Between a planetary gearbox and its servo motor sits an adapter, 1,500 a year. The datum is its seat on the gearbox's rear cover, positive toward the motor. Angles run from the top, anticlockwise as seen from the motor. The cover is 93.97 mm across for 6 mm in front of the seat, followed by 93.5 mm flanges to -21. Four M5 x 25 screws at 0° on an 83 mm circle enter threads that begin at -9; a 4 mm dowel at 202.5° on the same circle stands out to +4. The motor face is at 22.3: 100 mm square, 95 mm pilot up to 5 mm long, four M8 on a 115 mm circle at 45°. A clamp on the motor shaft turns from 0 to 16 and sweeps 50 mm. Its screw, at +8 and 16.5 mm off the axis toward 90°, needs a 5 mm key from above, through an opening that can be closed against splashes. Nothing may exceed the motor's square. It carries 57.5 N m in a stop.

The motor's square sets the outline, so the adapter is sawn from 100 mm square 6061-T6 bar, 43.3 mm long. The recesses are turned, and the corners come down to 130 mm in the lathe, leaving 3.5 mm outside the M8 threads.

In front, a 94 mm bore centres on the cover and hides the gearbox flanges. Behind, a 95.02 mm recess, 5.5 mm deep, centres the motor. In a 5 mm recess a pilot of the full 5 mm would bottom with no clearance and could hold the motor off its face; the further 0.5 mm keeps it clear of the floor and of the 0.4 mm radius in the corner. A 52 mm bore between them clears the turning clamp.

The M5 heads sink from the motor recess onto 8.5 mm of metal, which leaves 25 - 8.5 - 9 = 7.5 mm of screw in the threads, one and a half diameters. A blind hole, 5.5 mm deep, clears the dowel.

The access hole is tapped M10 x 1 over the clamp screw. Its 9 mm bore passes the key, and a 3.2 mm deep counterbore lets a collared plug lie under the face.

The part in build123d (millimetres):

```python
"""Motor adapter. The brief's datum, the seat on the cover, is at z = 108 here; +Z runs toward the motor, and +X is up, at 0 degrees."""

import math
from collections import namedtuple
from build123d import *

BODY_L = 87
ADAPTER_W, ADAPTER_L, ADAPTER_CORNER_D = 100, 43.3, 130
MOTOR_AT = BODY_L + ADAPTER_L
LEAD = 0.5  # chamfer at the mouths of the turned bores
MOUTH = 0.3  # countersinks and small chamfers
ROOT = 0.4
DRILL_POINT = 140  # degrees, carbide drills
Tapped = namedtuple("Tapped", "d pitch drill useful deep")  # useful: the thread's length; deep: that of the drilled hole
MOTOR_HOLE, MOTOR_PCD = Tapped(8, 1.25, 6.8, 16, 20), 115  # IEC 60072 flange FF115
DIAGONALS = (45, 135, 225, 315)
SQUARE = (0, 90, 180, 270)
Screw = namedtuple("Screw", "d length head key clear")  # key: across its socket; clear: its clearance hole
ADAPTER_SCREW = Screw(5, 25, 8.5, 4, 5.5)  # ISO 4762, class 10.9, 7 N m, with thread locker
PLUG_D = 10
PLUG_PITCH = 1
PLUG_L = 8
PLUG_COLLAR_D = 14
PLUG_COLLAR_H = 3
FLANGE_PCD = 83
HOUSING_END_AT = BODY_L + 12
RING_FLANGE_END_AT = HOUSING_END_AT + 3
INPUT_END_AT = RING_FLANGE_END_AT + 6
CENTRING_D = 94  # the adapter's seat, on the gearbox's rear cover alone
LOCATING_ANGLES = (202.5,)
LOCATING_FREE_D = 4.2
HUB_END_AT = 124
CLAMP_W = 16
CLAMP_ROOM_D = 52
CLAMP_AT = HUB_END_AT - CLAMP_W
CLAMP_SCREW_AT = CLAMP_AT + CLAMP_W / 2
CLAMP_SCREW_OFF = 16.5
MOTOR_PILOT_D, MOTOR_PILOT_DEEP = 95, 5.5  # IEC 60072 flange FF115; the recess is 0.5 deeper than the longest pilot
MOTOR_RECESS_D = MOTOR_PILOT_D + 0.02  # the middle of H7
POCKET_D, POCKET_DEEP = 70, 8
ADAPTER_WALL, ADAPTER_SINK_D = 8.5, 9.5  # under and round the heads of its screws
ADAPTER_SCREW_AT = INPUT_END_AT + ADAPTER_WALL
LOCATING_CLEAR_DEEP = 5.5  # over the pin's free end
ACCESS_HOLE = Tapped(PLUG_D, PLUG_PITCH, 9, PLUG_L + 3, None)  # for the key to the clamp screw
ACCESS_SINK_D, ACCESS_SINK = PLUG_COLLAR_D + 1, PLUG_COLLAR_H + 0.2  # the plug lies just under the face
TOP = (Align.CENTER, Align.CENTER, Align.MAX)
Corner = namedtuple("Corner", "d z chamfer radius", defaults=(0, 0))


def half_section(*corners):
    """The sketch that a turned piece is revolved from; a corner is a diameter and a station."""
    with BuildSketch() as section:
        with BuildLine():
            Polyline([(c.d / 2, c.z) for c in corners], close=True)
        make_face()
        for c in corners:
            vertex = section.vertices().sort_by_distance((c.d / 2, c.z, 0))[0]
            if c.chamfer:
                chamfer(vertex, c.chamfer)
            if c.radius:
                fillet(vertex, c.radius)
    return Plane.XZ * section.sketch


def cone_length(d, angle=DRILL_POINT):
    return d / 2 / math.tan(math.radians(angle / 2))


def drilled_hole(d, deep):
    """A hole down from z = 0, with the drill's point."""
    with BuildPart() as hole:
        revolve(half_section(Corner(0, 0), Corner(d, 0), Corner(d, -deep), Corner(0, -deep - cone_length(d))), Axis.Z)
    return hole.part


def pin_hole(d, deep):
    """A drilled hole down from z = 0, with a lead-in."""
    with BuildPart() as hole:
        add(drilled_hole(d, deep))
        Cone(d / 2, d / 2 + MOUTH, MOUTH, align=TOP)
    return hole.part


def blind_hole(size):
    """A tapped hole down from z = 0, with its countersink."""
    with BuildPart() as hole:
        add(drilled_hole(size.drill, size.deep))
        revolve(half_section(
            Corner(0, 0), Corner(size.d + 2 * MOUTH, 0), Corner(size.d, -MOUTH), Corner(size.d, -size.useful), Corner(0, -size.useful)), Axis.Z)
    return hole.part


def on_circle(pcd, angles):
    return [(pcd / 2 * math.cos(math.radians(a)), pcd / 2 * math.sin(math.radians(a))) for a in angles]


def rear_face(at, pcd, angles):
    """Places on a bolt circle, in a face that looks toward the motor."""
    return [Pos(x, y, at) for x, y in on_circle(pcd, angles)]


def front_face(at, pcd, angles):
    """The same in a face that looks toward the output."""
    return [place * Rot(180, 0, 0) for place in rear_face(at, pcd, angles)]


def from_above(height, y, at):
    """A place whose own Z points up, across the axis."""
    return Pos(height, y, at) * Rot(0, 90, 0)


recess_at, pocket_at = MOTOR_AT - MOTOR_PILOT_DEEP, MOTOR_AT - POCKET_DEEP
with BuildPart() as adapter:
    revolve(half_section(
        Corner(CENTRING_D, BODY_L, chamfer=LEAD), Corner(ADAPTER_CORNER_D, BODY_L), Corner(ADAPTER_CORNER_D, MOTOR_AT),
        Corner(MOTOR_RECESS_D, MOTOR_AT, chamfer=LEAD), Corner(MOTOR_RECESS_D, recess_at, radius=ROOT), Corner(POCKET_D, recess_at, chamfer=LEAD),
        Corner(POCKET_D, pocket_at, radius=ROOT), Corner(CLAMP_ROOM_D, pocket_at, chamfer=LEAD),
        Corner(CLAMP_ROOM_D, INPUT_END_AT, chamfer=LEAD), Corner(CENTRING_D, INPUT_END_AT, radius=ROOT)), Axis.Z)
    with BuildSketch(Plane.XY.offset(BODY_L)):
        Rectangle(ADAPTER_W, ADAPTER_W)
    extrude(amount=ADAPTER_L, mode=Mode.INTERSECT)
    with Locations(rear_face(MOTOR_AT, MOTOR_PCD, DIAGONALS)):
        add(blind_hole(MOTOR_HOLE), mode=Mode.SUBTRACT)
    with Locations(rear_face(recess_at, FLANGE_PCD, SQUARE)):
        CounterBoreHole(ADAPTER_SCREW.clear / 2, ADAPTER_SINK_D / 2, recess_at - ADAPTER_SCREW_AT)
    with Locations(front_face(INPUT_END_AT, FLANGE_PCD, LOCATING_ANGLES)):
        add(pin_hole(LOCATING_FREE_D, LOCATING_CLEAR_DEEP), mode=Mode.SUBTRACT)
    with Locations(from_above(ADAPTER_W / 2, CLAMP_SCREW_OFF, CLAMP_SCREW_AT)):
        CounterBoreHole(ACCESS_HOLE.d / 2, ACCESS_SINK_D / 2, ACCESS_SINK, depth=ACCESS_SINK + ACCESS_HOLE.useful)
        Hole(ACCESS_HOLE.drill / 2, depth=ADAPTER_W / 2)

result = adapter.part
```
